One side of a robot's wrist turns on a hollow pivot, which is your part. It is fixed in the forearm's fork, and the wrist motor's leads pass through it.

Measure along the pivot axis from the forearm's middle. The fork's cheek runs from 34.5 to 40 mm, with a 45.5 mm bore, chamfered 0.35 mm at its outer edge, and four M3 threads on a 52 mm circle. A cover's gasket face lies at 43 mm, and a 60 mm round recess is free below it. The wrist's side is at 33 mm. In it sit a 35 x 44 x 5 bearing, from 24 to 29 mm, and a 35 x 45 x 4 lip seal, from 29 to 33 mm. A 27 mm cable clip turns with the wrist inside the pivot.

The bearing carries up to 750 N radially and swings ±120° at 550°/s. Coolant reaches the gap between fork and wrist. The pivot must come out again for service. Quantity: 400 a year.

A bearing and a seal lip both run on this ring, so it is C45 steel, turned from bar, with that seat induction hardened to 55 HRC, about 1 mm deep, and ground. Nickel plating protects the strip that coolant can reach.

The ring goes in from outside. Its flange, 59 mm across and 3 mm thick, ends level with the cover's gasket face. A spigot 5 mm long, 0.03 mm under the 45.5 mm bore, centres it in the cheek. From there the 35 mm seat runs to 16 mm below the flange, the far side of the bearing; its last 1.5 mm tapers as a lead-in, so it carries 3.5 mm of the bearing's width. It is 0.025 mm under size, so the inner ring slides on.

The corner left under the flange is 0.3 mm, which clears the chamfer of the cheek's bore by 0.065 mm on the radius, so the flange seats. A 0.4 mm corner would foul that chamfer by 0.035 mm and hold the flange off the cheek.

The 30 mm bore leaves 1.5 mm round the turning clip and a wall of 2.5 mm. With 750 N acting 8.5 mm from the spigot, the bending stress is about 3 MPa, so the wall could be thin.

Four M3 screws hold the flange. Anaerobic flange sealant under it and thread locker on the screws keep coolant out of the forearm. Two tapped holes between them let screws jack the ring out.

The model, in build123d:

```python
"""Wrist ring. Z runs outward along the pivot axis from the flange's underside, which lies 40 mm from the forearm's middle."""

import math
from collections import namedtuple
from build123d import *

Cut = namedtuple("Cut", "name kind d at top bottom plane", defaults=[Plane.XY])


def ring(circle, count, start=0.0, centre=(0, 0)):
    return [polar(circle / 2, start + 360 * k / count, centre) for k in range(count)]


def polar(radius, angle, centre=(0, 0)):
    return centre[0] + radius * math.cos(math.radians(angle)), centre[1] + radius * math.sin(math.radians(angle))


def paired(points):
    """The points and their mirror images about the first axis."""
    return [(x, side * y) for x, y in points for side in ((1, -1) if y else (1,))]


LEAD_IN = 0.5
SEAT_PLAY = 0.03  # off the spigot of a located part
SLIDE = 0.025  # off a journal, on which the inner bearing ring floats
PITCH = {3: 0.5, 4: 0.7, 5: 0.8, 6: 1.0, 10: 1.5, 25: 1.5}
CLEAR = {3: 3.4, 4: 4.5, 5: 5.5, 6: 6.6, 10: 11}
NOTCH = 10
Journal = namedtuple("Journal", "d bore length spigot spigot_length flange thick circle screw count play")
WRIST_RING = Journal(35, 30, 16, 45.5, 5, 59, 3, 52, 3, 4, 0)
Oval = namedtuple("Oval", "r0 r1 length bow", defaults=[None])  # two circles, joined by tangents or by arcs of radius bow


def oval(size, inset=0.0, shorter=0.0):
    r0, r1, length = size.r0 - inset, size.r1 - inset, size.length - shorter
    r1 += shorter * (size.r0 - size.r1) / size.length
    if size.bow:
        a, b = size.bow - inset - r0, size.bow - inset - r1
        x = (length ** 2 + a * a - b * b) / (2 * length)
        y = math.sqrt(a * a - x * x)
        angles = math.degrees(math.atan2(y, -x)), math.degrees(math.atan2(y, length - x))
    else:
        angles = [math.degrees(math.acos((r0 - r1) / length))] * 2
    start, start_below, end, end_below = paired([polar(r0, angles[0]), polar(r1, angles[1], (length, 0))])
    with BuildSketch() as outline:
        with BuildLine():
            for p, q in ((start_below, end_below), (end, start)):
                RadiusArc(p, q, inset - size.bow) if size.bow else Line(p, q)
            ThreePointArc(end_below, (length + r1, 0), end)
            ThreePointArc(start, (-r0, 0), start_below)
        make_face()
    return upward(outline.face())


def upward(face):
    return face if face.normal_at().Z > 0 else -face


def polygon(corners):
    """An outline through (x, y) or (x, y, corner radius)."""
    with BuildSketch() as outline:
        Polygon(*[c[:2] for c in corners], align=None)
        for corner in corners:
            if len(corner) > 2:
                fillet(outline.vertices().sort_by_distance((*corner[:2], 0))[0], corner[2])
    return upward(outline.face())


def prism(face, start, end, plane=Plane.XY):
    return Solid.extrude(plane.offset(start) * face, plane.z_dir * (end - start))


def turned(profile):
    """A solid of revolution about Z through (radius, z) or (radius, z, fillet)."""
    return Solid.revolve(Plane.XZ * polygon(profile), 360, Axis.Z)


def beyond(level, way, plane=Plane.XY):
    """All that lies past a level."""
    return prism(Face.make_rect(1200, 1200), level, level + way * 600, plane)


def cutters(cut):
    """What a machined feature takes away."""
    way, depth = (1 if cut.top > cut.bottom else -1), abs(cut.top - cut.bottom)
    if cut.kind in ("face", "pocket"):
        return [prism(cut.at(), cut.bottom, cut.top, cut.plane) if cut.at else beyond(cut.bottom, way, cut.plane)]
    if cut.kind == "notch":
        return [prism(Pos(x, y) * Rot(0, 0, angle) * oval(Oval(cut.d / 2, cut.d / 2, NOTCH)), cut.bottom, cut.top, cut.plane)
                for x, y, angle in cut.at]
    r = cut.d / 2
    if cut.kind == "vee":
        groove = prism(polygon([(-depth, cut.top), (0, cut.bottom), (depth, cut.top)]), -r, r, Plane.YZ)
        return [cut.plane * Pos(*point) * groove for point in cut.at]
    profile = [(0, 0), (r, 0), (r, -depth), (0, -depth)]
    if cut.kind == "seat":
        profile[1:2] = [(r + LEAD_IN, 0), (r, -LEAD_IN)]
    elif cut.kind == "land":
        profile = [(r, 0), (r + 16, 0), (r + 16, -depth), (r, -depth)]
    elif cut.kind == "pin":
        profile[3] = (0, -depth - r * math.tan(math.radians(30)))
    elif cut.kind in ("blind", "ream"):
        core, run_out = pilot_hole(cut)
        profile[3:] = [(core / 2, -depth), (core / 2, -depth - run_out), (0, -depth - run_out - core / 2 * math.tan(math.radians(20)))]
    tool = turned(profile)
    return [Plane(cut.plane.from_local_coords((*point, cut.top)), z_dir=cut.plane.z_dir * way) * tool for point in cut.at]


def pilot_hole(cut):
    """The drill under a tap or reamer, and how much deeper it goes."""
    return (round(cut.d - 0.2, 1), 1) if cut.kind in ("ream", "pin") else (round(cut.d - PITCH[cut.d], 2), 2 * PITCH[cut.d])


def journal_ring(journal, centre=(0, 0)):
    return ring(journal.circle, journal.count, 180 / journal.count, centre)


def journal_profile(j, grinding=0.0):
    bore, r, spigot, rim = j.bore / 2, (j.d - SLIDE) / 2 + grinding, (j.spigot - SEAT_PLAY) / 2, j.flange / 2
    corner = LEAD_IN - 0.2  # bevel left under the flange, against cracks from a sharp corner; it clears the chamfer of the cheek's bore
    return [(bore + 1, -j.length), (r - grinding - LEAD_IN, -j.length), (r, 3 * (LEAD_IN + grinding) - j.length), (r, -j.spigot_length),
            (spigot - LEAD_IN, -j.spigot_length), (spigot, LEAD_IN - j.spigot_length), (spigot, -corner), (spigot + corner, 0),
            (rim, 0), (rim, j.thick - LEAD_IN), (rim - LEAD_IN, j.thick), (bore + 2, j.thick), (bore, j.thick - 2), (bore, 1 - j.length)]


def journal_holes(j):
    return [Cut("screw holes", "drill", max(CLEAR[j.screw], j.screw + 2 * j.play), journal_ring(j), j.thick, -0.5),
            Cut("jacking threads", "tap", j.screw, ring(j.circle, 2), j.thick, -0.5)]


blank = turned(journal_profile(WRIST_RING))
cuts = journal_holes(WRIST_RING)

with BuildPart() as piece:
    add(blank)
    for cut in cuts:
        add(cutters(cut), mode=Mode.SUBTRACT)

result = piece.part
```
